Cooling water, 6 L/min at 4 bar and up to 27 °C, has to pass through the vacuum of a diffusion pump to chill a plate 160 mm across, without any water joint inside; 200 a year. From the pump's axis, two parallel 11 mm holes through the inlet flange lie 22 mm either side, their centres 5.1 mm above the plate, with O-rings of 10 mm bore and seal followers whose outer faces are 312 mm out, beyond which push-in fittings for 10 mm tube go on. An M10 nut, 18.5 mm over its corners, stands in the plate's middle in a 28 mm slot that opens towards the holes, the inlet face is 19 mm above the plate, and the part must slide back and out through the 501 mm inlet for washing.

One unbroken tube answers the main demand: water enters and leaves in the open air, and only solid copper wall lies in the vacuum. It is a 10 × 1 tube bent once into a U, brazed to the plate and nickel plated.

The bend has a 22 mm centreline radius, which makes the legs 44 mm apart like the flange's holes and lets them straddle the nut. It begins 45 mm beyond the axis, so about 310 mm of tube lies on the plate to take up heat.

The legs stay straight and parallel, because both must slide through their seals together. They end 332 mm from the axis, 20 mm past the followers, for the fittings. Drawn back 90 mm, they clear the inlet's bore and the loop lifts out.

The 8 mm bore carries 6 L/min at 0.0001 / 0.0000503 = 2 m/s. At 4 bar inside and vacuum outside, the wall sees only 0.5 × 8 / 2 = 2 MPa.

The model, in build123d:

```python
"""Water loop."""

from build123d import *

LOOP_D, LOOP_WALL, LOOP_R, LOOP_BEND_Y, LOOP_END_Y = 10, 1, 22, -45, 332

with BuildPart() as piece:
    with BuildLine():
        legs = [Line((x, LOOP_END_Y), (x, LOOP_BEND_Y)) for x in (LOOP_R, -LOOP_R)]
        TangentArc(legs[0] @ 1, legs[1] @ 1, tangent=legs[0] % 1)
    with BuildSketch(Plane(legs[0] @ 0, z_dir=legs[0] % 0)):
        Circle(LOOP_D / 2)
        Circle(LOOP_D / 2 - LOOP_WALL, mode=Mode.SUBTRACT)
    sweep()

result = piece.part
```
